- Pushes flux-cored welding wire of 2.4 to 3.2 mm toward a torch, both ways.
- A 3.2 mm wire runs with its centre 20 mm from the roll's axis and in the middle of the roll's width. A flat idler, 7 mm wide, presses it in with about 255 N.
- An insulating hub carries the roll: 25.76 x 21.76 mm, corners of 7.88 mm radius, with 20 mm of length for the roll.
- A housing wall stands 21.5 mm from the axis.
- Torque 8 N m, 25 N m at peak; 60 rpm.
- The wire should be pushed with about 100 N. It must not be crushed, since its core is powder.
- Live at arc voltage, dusty. 100 a year.

A 90° vee holds both wire sizes and shares 255 N as 180 N on each flank, which is kinder to a tubular wire than a flat roll. Smooth steel at a friction of 0.15 would push only 2 × 180 × 0.15 = 54 N, so the flanks need teeth.

Hobbing 47 teeth of module 0.8 across the whole width gives a 39.2 mm roll that clears the wall by 1.9 mm. The vee's floor lies at 18.2 mm radius and the tooth roots at 17.8 mm, so the teeth cut through both flanks. A 3.2 mm wire stands 2 mm above the rim, where the idler reaches it. The pushing force still has to be tested.

The hub's hole is broached 26 x 22 mm with 8 mm corners: 0.12 mm all round for epoxy, which takes up the scatter after hardening. At least 3.9 mm of steel is left outside it. 42CrMo4 is hardened against wear and blackened.

The model, in FreeCAD:

```python
"""Wire roll."""

import math

import FreeCAD as App
import Part
from FreeCAD import Vector

Z = Vector(0, 0, 1)

BACKLASH = 0.1

ROLL_W = 20
ELECTRODE_AHEAD = 62
DRIVE_AHEAD = 42
WIRE_D = 3.2


def turned(*profile):
    """A round piece from its (radius, z) outline."""
    points = [Vector(r, 0, z) for r, z in profile]
    face = Part.Face(Part.makePolygon(points + points[:1]))
    return face.revolve(Vector(0, 0, 0), Z, 360)


def gear_face(module, teeth):
    pitch = module * teeth / 2
    base, root, tip = pitch * math.cos(math.radians(20)), pitch - 1.25 * module, pitch + module

    def involute(r):
        return math.tan(math.acos(base / r)) - math.acos(base / r)

    def half(r):
        return (math.pi * module / 2 - BACKLASH) / 2 / pitch + involute(pitch) - involute(r)

    def at(r, k, side):
        angle = 2 * math.pi * k / teeth + side * half(r)
        return Vector(r * math.cos(angle), r * math.sin(angle), 0)

    def flank(k, side):
        curve = Part.BSplineCurve()
        curve.interpolate([at(root + (tip - root) * (i / 5) ** 2, k, side) for i in range(6)])
        return curve.toShape()

    edges = []
    for k in range(teeth):
        edges += [
            flank(k, -1),
            Part.Arc(at(tip, k, -1), at(tip, k, 0), at(tip, k, 1)).toShape(),
            flank(k, 1),
            Part.Arc(at(root, k, 1), at(root, k + 0.5, 0), at(root, k + 1, -1)).toShape(),
        ]
    return Part.Face(Part.Wire(edges))


VEE = 90
MODULE = 0.8
TEETH = 47
HUB = (26, 22, 8)
GROOVE_FLAT = 0.5

slope, w = math.tan(math.radians(VEE / 2)), ROLL_W / 2
apex = ELECTRODE_AHEAD - DRIVE_AHEAD - WIRE_D / 2 / math.sin(math.radians(VEE / 2))
root, rim = apex + GROOVE_FLAT / slope, MODULE * (TEETH + 2) / 2 + 0.5

wheel = gear_face(MODULE, TEETH).extrude(Z * ROLL_W)
groove = turned(
    (rim, w - (rim - apex) * slope),
    (rim, w + (rim - apex) * slope),
    (root, w + GROOVE_FLAT),
    (root, w - GROOVE_FLAT),
)
hub = Part.makeBox(HUB[0], HUB[1], ROLL_W, Vector(-HUB[0] / 2, -HUB[1] / 2, 0))
hub = hub.makeFillet(HUB[2], [e for e in hub.Edges if e.BoundBox.ZLength > ROLL_W / 2])

result = wheel.cut(groove).cut(hub)
Part.show(result)
```
